This part locks a pair of snips shut, worked by the thumb of the hand that holds them. Datum: its pivot, a 5.88 mm screw at (0, 0), with z = 0 at its underside; jaws toward −x.

- It hooks a post at (0, −25): a 5.3 mm neck from z = −0.9 to 1.8 under a 9 mm head whose top is at z = 4.8.
- The snips' spring pulls the post away from the pivot with about 23 N. It must not shake loose.
- A squeeze moves the post 1.5 mm toward the pivot. The latch must then swing free, toward the hand, and park along the handle.
- A spring washer, 11 mm across, presses on its underside with about 100 N.
- The screw's head leaves 1.2 mm for it at the pivot.
- The thumb must reach it past the post's head.
- Outdoor use; 50,000 a year.

The room under the screw head sets the thickness: 1.2 mm C45 strip. A progressive die pierces, embosses, bends and cuts it; then it is hardened, tumbled and nickel plated.

The hook opens toward −x, so a swing toward the hand frees it. Its seat has a 2.75 mm radius, and the post drops behind a hump about 0.8 mm high. The slot lets the post rise 1.7 mm, so the 1.5 mm from a squeeze clears the hump. A ramp from the nose leads the post back in.

Beside the post a tab bends up to 9 mm, 4.2 mm above the post's head, where the thumb finds it. The washer's friction makes this a push of roughly 5 N. An embossed rib, 0.8 mm high, stiffens the plate between pivot and hook. The plate's upper edges are rounded by 0.4 mm for the thumb. So are the tab's free edges, on both faces, and its two top corners are cut to a 2 mm radius in the blank: left square, they would dig into the thumb just where it presses. The die coins the tab's edges before it bends them up.

CAD program (FreeCAD, mm):

```python
"""Latch."""

import math

import FreeCAD as App
import Part
from FreeCAD import Vector

TAIL_Y = 12.5
LINK_HOLE = 6
LATCH_T, TAB_R, TAB_H = 1.2, 1.8, 9
LATCH_ROLL = 0.4  # its upper edges, and the tab's on both faces, are rounded by the die and by tumbling
LATCH_R, WAIST_LEFT, WAIST_RIGHT = 6.3, Vector(-4.8, -9, 0), Vector(4.2, -12, 0)
CHIN, NOSE, HEEL = Vector(-6.3, -16.5, 0), Vector(-6.2, -27.5, 0), Vector(-2.7, -33.1, 0)
SEAT_R, HUMP_ANGLE = 2.75, -140  # a ramp leads from the nose over a hump into the post's seat
POST_LIFT = 1.7  # the slot leaves the post room to lift as the handles are squeezed
TAB_SLANT, TAB_ROOT, TAB_FROM, TAB_TO = 26, 4.9, -5.5, 4.4  # thumb tab, from the post
TAB_CORNER = 2  # the tab's top corners, cut in the blank
RIB_AT, RIB_L, RIB_W, RIB_H = Vector(-0.5, -11.5, 0), 6.4, 2, 0.8
POST_NECK = 5.3

Z_AXIS = Vector(0, 0, 1)


def polar(length, degrees):
    angle = math.radians(degrees)
    return Vector(length * math.cos(angle), length * math.sin(angle), 0)


def nearest_edge(edges, point):
    return min(edges, key=lambda e: e.CenterOfMass.distanceToPoint(point))


def edges_at_height(shape, z):
    return [e for e in shape.Edges if abs(e.CenterOfMass.z - z) < 1e-3]


POST = Vector(0, -2 * TAIL_Y, 0)
# x points out along the thumb tab
TAB = App.Placement(POST, App.Rotation(Z_AXIS, -TAB_SLANT)) * App.Placement(
    Vector(TAB_ROOT, 0, 0), App.Rotation()
)


def latch_plate():
    seat = POST + Vector(0, SEAT_R - POST_NECK / 2, 0)
    hump = seat + polar(SEAT_R, HUMP_ANGLE)
    lifted = seat + polar(POST_LIFT, 90 - TAB_SLANT)
    neck = TAB.multVec(Vector(0, TAB_TO + LATCH_T, 0))
    toe = TAB.multVec(Vector(0, TAB_FROM - LATCH_T, 0))
    left, right = polar(LATCH_R, 200), polar(LATCH_R, -22)
    seat_end = seat + polar(SEAT_R, -TAB_SLANT)
    roof_start = lifted + polar(SEAT_R, -TAB_SLANT)
    roof_end = lifted + polar(SEAT_R, 90 - TAB_SLANT)
    outline = Part.Wire([
        Part.Arc(left, Vector(0, LATCH_R, 0), right).toShape(),
        Part.Arc(right, WAIST_RIGHT, neck).toShape(),
        Part.makeLine(neck, toe),
        Part.makeLine(toe, HEEL),
        Part.makeLine(HEEL, NOSE),
        Part.makeLine(NOSE, hump),
        Part.Arc(hump, seat + polar(SEAT_R, (HUMP_ANGLE - TAB_SLANT) / 2), seat_end).toShape(),
        Part.makeLine(seat_end, roof_start),
        Part.Arc(roof_start, lifted + polar(SEAT_R, 45 - TAB_SLANT), roof_end).toShape(),
        Part.makeLine(roof_end, CHIN),
        Part.Arc(CHIN, WAIST_LEFT, left).toShape(),
    ])
    plate = Part.Face(outline).extrude(Vector(0, 0, LATCH_T))
    for corner, radius in ((CHIN, 1.5), (NOSE, 0.8), (HEEL, 1.5), (hump, 0.6)):
        edge = nearest_edge(plate.Edges, corner + Vector(0, 0, LATCH_T / 2))
        plate = plate.makeFillet(radius, [edge])

    # The edge that carries the thumb tab stays sharp
    rim = edges_at_height(plate, LATCH_T)
    tab_edge = nearest_edge(rim, (neck + toe) * 0.5 + Vector(0, 0, LATCH_T))
    plate = plate.makeFillet(LATCH_ROLL, [e for e in rim if not e.isSame(tab_edge)])
    return plate.cut(Part.makeCylinder(LINK_HOLE / 2, LATCH_T))


latch = latch_plate()

# Embossed rib
rib_end_y = (RIB_L - RIB_W) / 2
rib_foot, rib_top = RIB_W / 2 + RIB_H, RIB_W / 2
rib_middle = Part.Face(Part.makePolygon([
    Vector(-rib_foot, -rib_end_y, 0),
    Vector(rib_foot, -rib_end_y, 0),
    Vector(rib_top, -rib_end_y, RIB_H),
    Vector(-rib_top, -rib_end_y, RIB_H),
    Vector(-rib_foot, -rib_end_y, 0),
])).extrude(Vector(0, 2 * rib_end_y, 0))
rib_end = Part.makeCone(rib_foot, rib_top, RIB_H, Vector(0, rib_end_y, 0), Z_AXIS, 180)
rib = rib_middle.multiFuse([rib_end, rib_end.rotated(Vector(0, 0, 0), Z_AXIS, 180)])
rib = rib.removeSplitter().translated(RIB_AT)
latch = latch.fuse(rib.translated(Vector(0, 0, LATCH_T))).cut(rib)

# Thumb tab
bend_r = TAB_R + LATCH_T
half = math.sin(math.radians(45))
outer_foot, inner_foot = Vector(0, TAB_TO, 0), Vector(0, TAB_TO, LATCH_T)
outer_bend, inner_bend = Vector(bend_r, TAB_TO, bend_r), Vector(TAB_R, TAB_TO, bend_r)
outer_top, inner_top = Vector(bend_r, TAB_TO, TAB_H), Vector(TAB_R, TAB_TO, TAB_H)
profile = Part.Wire([
    Part.Arc(
        outer_foot, Vector(bend_r * half, TAB_TO, bend_r - bend_r * half), outer_bend
    ).toShape(),
    Part.makeLine(outer_bend, outer_top),
    Part.makeLine(outer_top, inner_top),
    Part.makeLine(inner_top, inner_bend),
    Part.Arc(
        inner_bend, Vector(TAB_R * half, TAB_TO, bend_r - TAB_R * half), inner_foot
    ).toShape(),
    Part.makeLine(inner_foot, outer_foot),
])
tab = Part.Face(profile).extrude(Vector(0, TAB_FROM - TAB_TO, 0))
# Its top corners, then its free edges: each rounding runs on from the top down both sides
through = [e for e in edges_at_height(tab, TAB_H) if e.BoundBox.YLength < 1e-3]
tab = tab.makeFillet(TAB_CORNER, through)
along = [e for e in edges_at_height(tab, TAB_H) if e.BoundBox.YLength > 1e-3]
tab = tab.makeFillet(LATCH_ROLL, along)
tab.Placement = TAB

result = latch.fuse(tab)
Part.show(result)
```
